A robot hand hangs on the side of an arm, and this part joins the two at a right angle. Measure from the corner where the arm's flat face meets the plane of the hand's rear plate.

On the arm, 12 mm behind the plate, one line holds two M5 threads 24 mm apart and two 4 mm dowel holes 44 mm apart, all centred. On the plate, 12 mm from the arm's face, are two M4 screws 54 mm apart, centred likewise. Cables leave the plate from 23 mm off the arm's face onward; stay out of their way.

The worst load is a handshake of 50 N, 86 mm in front of the plate's rear face, toward the arm or sideways. The hand must return to the same position after removal. We build five a year.

Two flat faces at a right angle are a stock angle. I use 20 × 20 × 3 mm in 6063-T6, sawn to 80 mm; its 20 mm leg stays 3 mm clear of the cables.

The leg on the arm is the weaker one. At its hole line the moment is 50 × 98 = 4900 N·mm, and the two 5.5 mm holes, with a 4 mm hole and a 4.5 mm slot for the dowels, leave 60.5 mm of the length: 6 × 4900 / (60.5 × 3²) = 54 MPa, well below the alloy's yield. The other leg, with two 4.5 mm holes, sees about 40.

Screws in clearance holes wouldn't bring the hand back to one position, so two dowels place it, one in a hole reamed to 4 H7 and one in a slot of that width. The M4 holes have clearance too, so the hand must come off at the M5 screws, with the angle left on its plate. The dowels also take the sideways moment, 4900 / 44 = 111 N each. A simple jig guides the drill for the five round holes square to their faces.

It won't hold the spacing of two dowel holes, though. Two round ones go over two dowels only if their 44 mm matches the arm's within about 0.01 mm. So one of them is a slot, milled 4 H7 wide and 4.5 mm long, along the hole line, which allows 0.25 mm either way. It still takes its 111 N, which acts across the slot; the sideways 50 N itself acts along it, and falls to the round hole.

CAD program (CadQuery, mm):

```python
"""Bracket. Angle along x with its corner on the axis: the leg along y goes to the arm, the leg along z to the wrist plate."""

import cadquery as cq

ANGLE_LEG, ANGLE_T, ANGLE_L = 20, 3, 80  # stock angle 20 x 20 x 3
ANGLE_Y = 46  # from the hand's axis to the arm's face; BOLT_Y is measured from the same axis
BOLT_X = 27
BOLT_Y = 34
BOLT_HOLE = 4.5
ARM_BOLT_X, ARM_HOLE, DOWEL_X, DOWEL_D, ARM_Z = 12, 5.5, 22, 4, 12
DOWEL_SLOT_L = 4.5  # takes up the error in the dowels' spacing

bracket = (
    cq.Workplane("YZ")
    .polyline(
        [
            (0, 0),
            (ANGLE_LEG, 0),
            (ANGLE_LEG, ANGLE_T),
            (ANGLE_T, ANGLE_T),
            (ANGLE_T, ANGLE_LEG),
            (0, ANGLE_LEG),
        ]
    )
    .close()
    .extrude(ANGLE_L / 2, both=True)
    .copyWorkplane(cq.Workplane("XZ"))
    .pushPoints([(BOLT_X, ANGLE_Y - BOLT_Y), (-BOLT_X, ANGLE_Y - BOLT_Y)])
    .hole(BOLT_HOLE)
    .copyWorkplane(cq.Workplane("XY", origin=(0, 0, ANGLE_T)))
    .pushPoints([(ARM_BOLT_X, ARM_Z), (-ARM_BOLT_X, ARM_Z)])
    .hole(ARM_HOLE)
    .pushPoints([(DOWEL_X, ARM_Z)])
    .hole(DOWEL_D)  # reamed H7
    .pushPoints([(-DOWEL_X, ARM_Z)])
    .slot2D(DOWEL_SLOT_L, DOWEL_D)  # milled, H7 wide
    .cutBlind(-ANGLE_T)
)

result = bracket
```
